The back of a 70 mm robot joint needs a cover that also steadies a turning cable tube and cools the servo drive. From its front edge, where it registers on a 67.96 mm spigot 1 mm high with four M2 screws from 0 degrees and a 2 mm dowel at 22.5 degrees on a 62.5 mm circle, the drive board's top lies at 8.6 mm and six transistors reach 9.6 mm, in a row about 25 mm long at radius 21.5 mm, 202 degrees. They take a soft heat pad of 6 × 27 × 2 mm that wants a fifth of squeeze. The tube ends at 15.2 mm in a 20 × 27 × 4 mm bearing; five connectors between 29 and 111 degrees, on radii of 16 to 28 mm, and a sixth, 5 × 2.9 mm, at 331 degrees, radius 25.5 mm, must be reached from behind. Two lamps show at 270 degrees, radius 20 mm, and 307.5 degrees, radius 25.5 mm. Two of the five connectors stand 10.4 mm above the board, the other sockets 4.2 mm. The board is 63 mm across, with notches of 4 mm radius round the cover's screws and dowel, and its own screw heads stand 2 mm above it.

The cover has to be thick for heat in one place and hollow for components everywhere else. So an 84 degree sector over the transistors stays 3.7 mm thick, and the rest round the bearing is milled out to leave a 1.5 mm face, with 4.4 mm of headroom over the board. The pad sits in a pocket 0.4 mm deep, which leaves it 1.6 mm: the fifth of squeeze asked for.

6061 conducts the heat well, and turning it from bar lets me cut the 68 mm register and the 27.04 mm bearing seat in one chucking, so the tube runs central. A lip 0.7 mm thick, with a 25.2 mm bore, stops the bearing's outer ring and leaves the rest open to the rear, and a 30 mm boss standing 1 mm above the face gives the bearing depth.

One window takes the five connectors and a second, 5.6 × 8.4 mm, the sixth. Two 2.2 mm holes show the lamps. The screw heads sink 2 mm into lugs left in the 65 mm wide inside.

The part in build123d (millimetres):

```python
"""Rear cover. z runs rearward from the joint's output face, so the cover's front edge lies at z = 74."""

import math
from build123d import *

def polar(radius, angle):
    return radius * math.cos(math.radians(angle)), radius * math.sin(math.radians(angle))


def circle_of(pcd, count, start=0.0):
    return [polar(pcd / 2, start + 360 * k / count) for k in range(count)]


body_d = 70
encoder_rear = 74
cover_rear = 88.5
boss_rear = 89.5
fit, lead_in, seam, edge_break = 0.04, 0.3, 0.2, 0.15  # play of pilots and bonded seats; chamfers
clear_of = {2: 2.2, 2.5: 2.7}
dowel_clear = 2.1
tube_d = 20
tube_bearing = (tube_d, 27)
bearing_w = 4
tube_seat = tube_bearing[1] + fit
spigot_d, spigot_h = 68, 1  # each housing stands on the one before
encoder_top = encoder_rear + spigot_h
room_d, room_core_d, lug_r, lug_blend = 65, 56, 3, 2.6  # the room between the screw lugs
case_pcd = 62.5
head_room_d, cap_head_h = 4.2, 2  # counterbore for ISO 4762 M2
cover_screws = circle_of(case_pcd, 4)
case_dowel = polar(case_pcd / 2, 22.5)
dowel_depth = 3
motor_lead_angle = 202
boss_d, lip_d, lip_t, cover_t = 30, 25.2, 0.7, 1.5
tube_bearing_front = boss_rear - lip_t - bearing_w
heat_sector = 84  # degrees of the cover that stay thick over the transistors
lamp_holes, lamp_hole_d = [polar(20, 270), polar(25.5, 307.5)], 2.2
window_corners = [(-7.2, 27.8), (-6.4, 10), (10, 3.4), (19, 9.6), (14.9, 15.3), (18.8, 21.2), (8.2, 27.8)]
window_inner_r, window_r, window_bevel, window_bevel_angle = 15.6, 1.1, 0.3, 30
service_r, service_angle, service_window = 25.5, 331, (5.6, 8.4)
cover_section = [
    (body_d, encoder_rear, seam), (body_d, cover_rear, 0.4), (boss_d, cover_rear), (boss_d, boss_rear, lead_in),
    (lip_d, boss_rear), (lip_d, boss_rear - lip_t), (tube_seat, boss_rear - lip_t), (tube_seat, tube_bearing_front, lead_in),
    (room_core_d, tube_bearing_front), (room_core_d, encoder_top), (spigot_d, encoder_top), (spigot_d, encoder_rear, lead_in)]
bridge_r = 21.5
pad_size = (6, 27)
pad_corner = 2.2
pad_seat = 0.4


def corners(rows):
    """The (radius, z) points of a turned section, with its chamfers cut."""
    plain, points = [Vector(row[0] / 2, row[1]) for row in rows], []
    for k, row in enumerate(rows):
        if len(row) == 2:
            points.append(plain[k])
        else:
            points += [plain[k] + (other - plain[k]).normalized() * row[2] for other in (plain[k - 1], plain[(k + 1) % len(rows)])]
    return [(p.X, p.Y) for p in points]


def turned(rows):
    with BuildSketch(Plane.XZ) as sketch:
        Polygon(*corners(rows), align=None)
    return sketch.sketch


def spots(points, d, z):
    with BuildSketch(Plane.XY.offset(z)) as sketch:
        with Locations(*points):
            Circle(d / 2)
    return sketch.sketch


def drill(points, d, start, end):
    extrude(spots(points, d, start), end - start, mode=Mode.SUBTRACT)


def countersink(points, d, z, way=1):
    """Breaks the edges of holes of that diameter, whose mouths lie at z."""
    extrude(spots(points, d + 2 * edge_break, z), way * edge_break, taper=45, mode=Mode.SUBTRACT)


def at_radius(vertices, radius):
    return [v for v in vertices if abs(math.hypot(v.X, v.Y) - radius) < 0.001]


def near(vertices, points, reach):
    return [v for v in vertices if any(math.dist((v.X, v.Y), p) < reach for p in points)]


def room(screws, z=0.0):
    """The inside of a housing: round, with a lug for each screw and one for the dowel."""
    lugs = [*screws, case_dowel]
    with BuildSketch(Plane.XY.offset(z)) as sketch:
        Circle(room_d / 2)
        with Locations(*lugs):
            Circle(lug_r, mode=Mode.SUBTRACT)
        fillet(near(at_radius(sketch.vertices(), room_d / 2), lugs, lug_r + 0.1), lug_blend)
    return sketch.sketch


def cover_relief(z=0.0):
    """Headroom over the drive board: all round the bearing boss but for the sector that takes the heat."""
    whole = room(cover_screws)
    sides = [motor_lead_angle + way * heat_sector / 2 for way in (-1, 1)]
    with BuildSketch(Plane.XY.offset(z)) as sketch:
        add(whole)
        Circle(boss_d / 2, mode=Mode.SUBTRACT)
        Polygon((0, 0), *[polar(body_d, a) for a in sides], align=None, mode=Mode.SUBTRACT)
        fillet(near(sketch.vertices(), [polar(d / 2, a) for a in sides for d in (boss_d, room_d)], 0.1), lug_blend)
    return sketch.sketch


def windows(z=0.0):
    with BuildSketch(Plane.XY.offset(z)) as sketch:
        Polygon(*window_corners, align=None)
        Circle(window_inner_r, mode=Mode.SUBTRACT)
        fillet(sketch.vertices(), window_r)
        with Locations(polar(service_r, service_angle)):
            RectangleRounded(*service_window, window_r, rotation=service_angle)
    return sketch.sketch


def pad_pocket(z=0.0):
    with BuildSketch(Plane.XY.offset(z)) as sketch:
        with Locations(polar(bridge_r, motor_lead_angle)):
            RectangleRounded(*pad_size, pad_corner, rotation=motor_lead_angle)
    return sketch.sketch


with BuildPart() as part:
    revolve(turned(cover_section), Axis.Z)
    extrude(room(cover_screws, encoder_top), tube_bearing_front - encoder_top, mode=Mode.SUBTRACT)
    extrude(cover_relief(tube_bearing_front), cover_rear - cover_t - tube_bearing_front, mode=Mode.SUBTRACT)
    extrude(pad_pocket(tube_bearing_front), pad_seat, mode=Mode.SUBTRACT)
    extrude(windows(cover_rear - cover_t), cover_t, mode=Mode.SUBTRACT)
    extrude(windows(cover_rear - window_bevel), window_bevel, taper=-window_bevel_angle, mode=Mode.SUBTRACT)
    drill(cover_screws, clear_of[2], encoder_top, cover_rear)
    drill(cover_screws, head_room_d, cover_rear - cap_head_h, cover_rear)
    countersink(cover_screws, head_room_d, cover_rear, way=-1)
    drill(lamp_holes, lamp_hole_d, cover_rear - cover_t, cover_rear)
    countersink(lamp_holes, lamp_hole_d, cover_rear, way=-1)
    drill([case_dowel], dowel_clear, encoder_top, encoder_top + dowel_depth)

result = part.part
```
